A light detector sits at the rear end of a soft light guide on the back of the hand. This part holds it there and takes the cord that draws the guide back. Datum: the guide's end face, at mid-thickness.

- Guide: 5 thick, with 9 mm free between two prongs that reach 2.5 back. Grooves 0.6 deep cross its top and bottom, deepest 3.05 to 3.35 in.
- Detector: for infrared of 850 nm, 3 mm body, 5.2 long, flange 3.8 × 1. Its nose reaches 2.5 into the guide. Two leads, 2.54 apart, end in joints 9 mm behind its base, each in the middle of a sleeve 1.2 × 3; these are potted. No stray light.
- Cord: 0.8 mm, two legs, coming from 9 mm to each side and 2.9 below at a point 16 ahead (15 on the thumb), passing under the prongs and leaving rearward together, with up to 1.2 N. It must hold the guide's end down.
- The part slides over bare skin and on to the knuckle, then back under a thin cover.

Yearly need: 500.

Black PETG keeps stray light out, and printing suits 500 small blocks with undercuts. The potting must be black too, as it fills the 4.2 × 1.8 slot that runs from the rear face to the detector's base. Both must be coloured with carbon black, since some black dyes let infrared through. The body is 12.5 long, 9 wide and 8.2 high. The leads end 11.7 behind the guide's face, so they lie inside for potting. Their sleeves reach 13.2 and stand 0.7 out of the rear, where the potting must cover them too.

Two jaws, 1.7 thick and 4.8 apart, pinch the 5 mm guide, and their barbs drop into its grooves. The detector sits in a 4 mm bore, 2.7 deep.

The cord's legs run in a groove in each flank and leave by one eye, 5.4 × 1.5, low in the rear face. The pull therefore acts behind the guide's end and keeps it down, while the sole under the cord stays smooth. For the ride on to the knuckle the sole's front is rounded over 3 mm, its heel over 1.5, and its long edges to 0.8. A 2.5 mm ramp on the upper rear edge leads it back under the cover.

The part in CadQuery (millimetres):

```python
"""Root housing. The tether's legs run in a groove in each flank, over a smooth sole, and leave by one eye, so that they hold the strip down to its very end."""

import math
import cadquery as cq

STRIP_T = 5
SKID, HEEL, SOLE_R = (3, 1.1), (1.5, 0.6), 0.8  # the housing rides onto the knuckle in a fist, so its underside is rounded like a sledge's
LEAD_IN = 0.3
ROOT_HOUSING = (12.5, 9, 8.2)
JAW_L = 4.5
JAW_GAP, BARB_FROM, BARB_LAND, BARB_H = STRIP_T - 0.2, 2.6, 0.3, 0.6  # a barb across each jaw lies in a groove of the strip
ROOT_RAMP = 2.5
ROOT_BEVEL = 0.9
FAIRLEAD, FAIRLEAD_L, FAIRLEAD_FLOOR = (5.4, 1.5), 3, 0.9  # the tether runs through an eye in the root housing's rear
T1_FLANGE_D = 3.8
T1_FLANGE_T = 1
T1_SUNK = 2.7
LEAD_SLOT = (4.2, 1.8)


def barbs(gap, width):
    """The two barbs that stand in from jaws so far apart, each with a steep back and a long lead-in."""
    crest, back = gap / 2 - BARB_H, BARB_FROM + 0.75 * BARB_H
    barb = (
        cq.Workplane("XZ")
        .polyline([(BARB_FROM, gap / 2), (back, crest), (back + BARB_LAND, crest), (JAW_L, gap / 2)])
        .close()
        .extrude(width / 2, both=True)
    )
    return barb.union(barb.mirror("XY"))


def skid(end, bottom, size, width):
    """What comes off a lower edge to round it by a quarter ellipse."""
    length, rise = size
    round_off = (
        cq.Workplane("XZ")
        .center(end - math.copysign(length, end), bottom + rise)
        .ellipse(length, rise)
        .extrude(width, both=True)
    )
    return (
        cq.Workplane("XZ")
        .center(end, bottom)
        .rect(2 * length, 2 * rise)
        .extrude(width, both=True)
        .cut(round_off)
    )


def housing(size, bevel):
    length, width, height = size
    block = (
        cq.Workplane("XY")
        .box(length + JAW_L, width, height, centered=(False, True, True))
        .translate((-length, 0, 0))
        .edges("|Z and <X").chamfer(bevel)
        .edges("|Y and >X").chamfer(LEAD_IN)
        .cut(cq.Workplane("XY").box(JAW_L, width, JAW_GAP, centered=(False, True, True)))
        .cut(cq.Workplane("YZ").circle(T1_FLANGE_D / 2 + 0.1).extrude(-T1_SUNK))
    )
    block = block.edges("%CIRCLE").edges(">X").chamfer(LEAD_IN)
    lead_slot = cq.Workplane("YZ").workplane(offset=-T1_SUNK + T1_FLANGE_T).slot2D(*LEAD_SLOT).extrude(-length)
    return block.union(barbs(JAW_GAP, width)).cut(lead_slot)


FAIRLEAD_Z = -ROOT_HOUSING[2] / 2 + FAIRLEAD_FLOOR + FAIRLEAD[1] / 2

length, width, height = ROOT_HOUSING
eye = FAIRLEAD_L - length

ramp = (
    cq.Workplane("XZ")
    .polyline([(-length, height / 2 - ROOT_RAMP), (ROOT_RAMP - length, height / 2), (-length, height / 2)])
    .close()
    .extrude(width, both=True)
)
grooves = (
    cq.Workplane("XY")
    .workplane(offset=FAIRLEAD_Z + FAIRLEAD[1] / 2)
    .polyline([
        (0, width / 2),
        (eye, width / 2),
        (eye, -width / 2),
        (0, -width / 2),
        (eye + FAIRLEAD_L, -FAIRLEAD[0] / 3),
        (eye + 1, 0),
        (eye + FAIRLEAD_L, FAIRLEAD[0] / 3),
    ])
    .close()
    .extrude(-FAIRLEAD[1])
)
sole = (
    cq.Workplane("XY")
    .box(length + JAW_L, width, height, centered=(False, True, True))
    .edges("|X and <Z").fillet(SOLE_R)
    .translate((-length, 0, 0))
)
fairlead = (
    cq.Workplane("XY")
    .box(FAIRLEAD_L + 0.5, *FAIRLEAD, centered=(False, True, True))
    .edges("|X").fillet(LEAD_IN)
    .translate((-length, 0, FAIRLEAD_Z))
)

result = (
    housing(ROOT_HOUSING, ROOT_BEVEL)
    .cut(ramp)
    .cut(grooves)
    .cut(skid(JAW_L, -height / 2, SKID, width))
    .cut(skid(-length, -height / 2, HEEL, width))
    .intersect(sole)
    .cut(fairlead)
)
```
